Rear wall of a mobile robot's hull, carrying its operating panel outdoors. Datum: ground under the middle axle; x left, y astern, z up.

The outer face stands at y 615 from z 546 down to z 330, then slopes in to y 546 at z 146. Hull walls of 8 mm aluminium 5052 meet it, 380 apart outside above z 380 and 300 below z 340.

Fittings at (x, z):
- 22 mm panel units: (−70, 435), (45, 435)
- M20: (−60, 515), (−131, 405); M16: (±150, 490); M12: (−131, 440); all three sizes with a 1.5 mm pitch
- isolator, 38 mm body: (140, 410), M5 at z 383 and 437
- handle with M6 threads: (−15, 528), (105, 528)
- fuse block inside, M4: (−14, 476), (62, 476)
- tether eye, M10: (0, 368)

On the slope, 120 below the knee at x ±70, sit M10 towing eyes. Round each, a skid plate takes M6 screws 26 to either side, 60 above and 38 below. Towing may load the eyes with 3.4 kN together. Build 20 yearly.

One sheet can form both the upright panel and the slope. A single bend of 20.6° replaces a weld across the whole hull, at the place where towing loads pass.

I choose 5052-H32, 8 mm thick, because it bends, welds to the hull walls and is thick enough to thread. An M10 eye gets five turns in the wall, and a nut behind it can carry the rest. M20 fittings with a 1.5 mm pitch also get five turns. The inner bend radius is 12 mm, one and a half times the thickness.

The blank is cut by laser, bent, drilled, tapped and welded into the hull. Powder coating comes after the welding, with the threads masked. The two panel units get 22.3 mm holes and the isolator a 39 mm hole. The handle's screws come from inside through 6.6 mm holes, since its threads are in its feet.

The plate is 380 mm wide. From 40 mm below the knee its edges taper to about 313 mm at the foot.

CAD program (build123d, mm):

```python
"""Stern plate."""

import math
from build123d import *

PITCH = {3: 0.5, 4: 0.7, 5: 0.8, 6: 1, 8: 1.25, 10: 1.5, 12: 1.75}
CLEAR = {3: 3.4, 4: 4.5, 5: 5.5, 6: 6.6, 8: 9, 10: 11}
TAP_DEPTH = {3: 7, 4: 10, 5: 12, 6: 15, 8: 19, 10: 23}
SIDES = (1, -1)  # left, right
WALL, BEND_R = 8, 12
LOW_W, TOP_W = 300, 380
BAY_Z = 554
STERN_Y = 615
STERN_KNEE_Z, STERN_FOOT = 330, (546, 146)
STOP_BUTTON, KEY_SWITCH, CHARGE_SOCKET, STERN_CAMERA = (-70, 435), (45, 435), (-131, 405), (-60, 515)
TAIL_LAMPS, STERN_VENT, STERN_HANDLE = [(-150, 490), (150, 490)], (-131, 440), (45, 528)
ISOLATOR, ISOLATOR_SCREWS, HANDLE_SCREWS = (140, 410), (54, 2, 90), (120, 2)
FUSE_BLOCK, FUSE_SCREWS = (24, 476), (76, 2)  # inside the stern, under the lid
STERN_EYES = [(-70, 120), (70, 120)]  # across, down the slope
TETHER_EYE = (0, 368)
SKID_SCREWS = [(x, y) for x in (-26, 26) for y in (-60, 38)]  # from each eye
PLANES = {"x": Plane.YZ, "y": Plane.XZ, "z": Plane.XY}  # sketches across x are drawn in (y, z), across y in (x, z)
WAYS = {"+x": (1, 0, 0), "-x": (-1, 0, 0), "+y": (0, 1, 0), "-y": (0, -1, 0), "+z": (0, 0, 1), "-z": (0, 0, -1)}
DOWNWARD = (Align.CENTER, Align.CENTER, Align.MAX)


def polar(r, angle, at=(0, 0)):
    return at[0] + r * math.cos(math.radians(angle)), at[1] + r * math.sin(math.radians(angle))


def circle_of(d, count, start=0, at=(0, 0)):
    return [polar(d / 2, start + 360 * k / count, at) for k in range(count)]


def outline(*points, r=0):
    """A polygon; a third number at a corner is its radius, r that of all others."""
    with BuildSketch() as sketch:
        with BuildLine():
            Polyline(*[p[:2] for p in points], close=True)
        make_face()
        for x, y, radius in [(*p, r)[:3] for p in points]:
            if radius:
                fillet(sketch.vertices().sort_by_distance((x, y, 0))[0], radius)
    return sketch.sketch


def folded(points, t, r):
    """The section of a bent sheet: the metal lies left of the line through points, r is the inner radius."""
    p = [Vector(*q) for q in points]
    ways = [(b - a).normalized() for a, b in zip(p, p[1:])]
    near, far = [], []
    for at, before, after in zip(p, ways[:1] + ways, ways + ways[-1:]):
        turn = before.cross(after).Z
        other = at + Vector(0, 0, 1).cross(before + after) * (t / (1 + before.dot(after)))
        radii = (0, 0) if abs(turn) < 1e-6 else (r + t, r) if turn > 0 else (r, r + t)
        near.append((at.X, at.Y, radii[0]))
        far.append((other.X, other.Y, radii[1]))
    return outline(*near, *far[::-1])


def pad(sketch, start, end, across="z", mode=Mode.ADD):
    way = Vector(WAYS["+" + across])
    extrude(Pos(way * min(start, end)) * (PLANES[across] * sketch), abs(end - start), dir=way, mode=mode)


def on(face, level, points=((0, 0),)):
    """Places on a face that looks along "+x" to "-z", each with its z pointing out of the metal."""
    k = "xyz".index(face[1])
    return [Plane((*p[:k], level, *p[k:]), x_dir=(0, 1, 0) if k == 0 else (1, 0, 0), z_dir=WAYS[face]).location for p in points]


def drill(places, d, depth):
    with Locations(*places):
        Cylinder(d / 2, depth, align=DOWNWARD, mode=Mode.SUBTRACT)


def tap(places, m, through=0, depth=0):
    """Tapped holes, through a wall of that thickness or blind."""
    drill(places, m, through or depth or TAP_DEPTH[m])
    if not through:
        drill(places, round(m - PITCH[m] + 0.01, 1), (depth or TAP_DEPTH[m]) + 2 * PITCH[m])


STERN_SLOPE = Plane((0, STERN_Y, STERN_KNEE_Z), x_dir=(1, 0, 0), z_dir=(0, STERN_KNEE_Z - STERN_FOOT[1], STERN_FOOT[0] - STERN_Y)).location


def stern_section():
    return folded([STERN_FOOT, (STERN_Y, STERN_KNEE_Z), (STERN_Y, BAY_Z - WALL)], WALL, BEND_R)


with BuildPart() as plate:
    pad(stern_section(), -TOP_W / 2, TOP_W / 2, "x")
    for s in SIDES:
        extrude(STERN_SLOPE * outline((s * TOP_W / 2, 40), (s * TOP_W / 2, 200), (s * (LOW_W / 2 + 6), 200)), 2 * WALL, both=True, mode=Mode.SUBTRACT)
    drill(on("+y", STERN_Y, [STOP_BUTTON, KEY_SWITCH]), 22.3, WALL)  # 22 mm panel holes, IEC 60947-5-1
    tap(on("+y", STERN_Y, [STERN_CAMERA, CHARGE_SOCKET]), 20, WALL)
    tap([STERN_SLOPE * at for at in on("+z", 0, STERN_EYES)], 10, WALL)
    tap([STERN_SLOPE * Pos(*eye) * at for eye in STERN_EYES for at in on("+z", 0, SKID_SCREWS)], 6, WALL)
    tap(on("+y", STERN_Y, [TETHER_EYE]), 10, WALL)
    tap(on("+y", STERN_Y, TAIL_LAMPS), 16, WALL)
    tap(on("+y", STERN_Y, [STERN_VENT]), 12, WALL)
    drill(on("+y", STERN_Y, [ISOLATOR]), 39, WALL)
    tap(on("+y", STERN_Y, circle_of(*ISOLATOR_SCREWS, at=ISOLATOR)), 5, WALL)
    drill(on("+y", STERN_Y, circle_of(*HANDLE_SCREWS, at=STERN_HANDLE)), CLEAR[6], WALL)
    tap(on("+y", STERN_Y, circle_of(*FUSE_SCREWS, at=FUSE_BLOCK)), 4, WALL)

result = plate.part
```
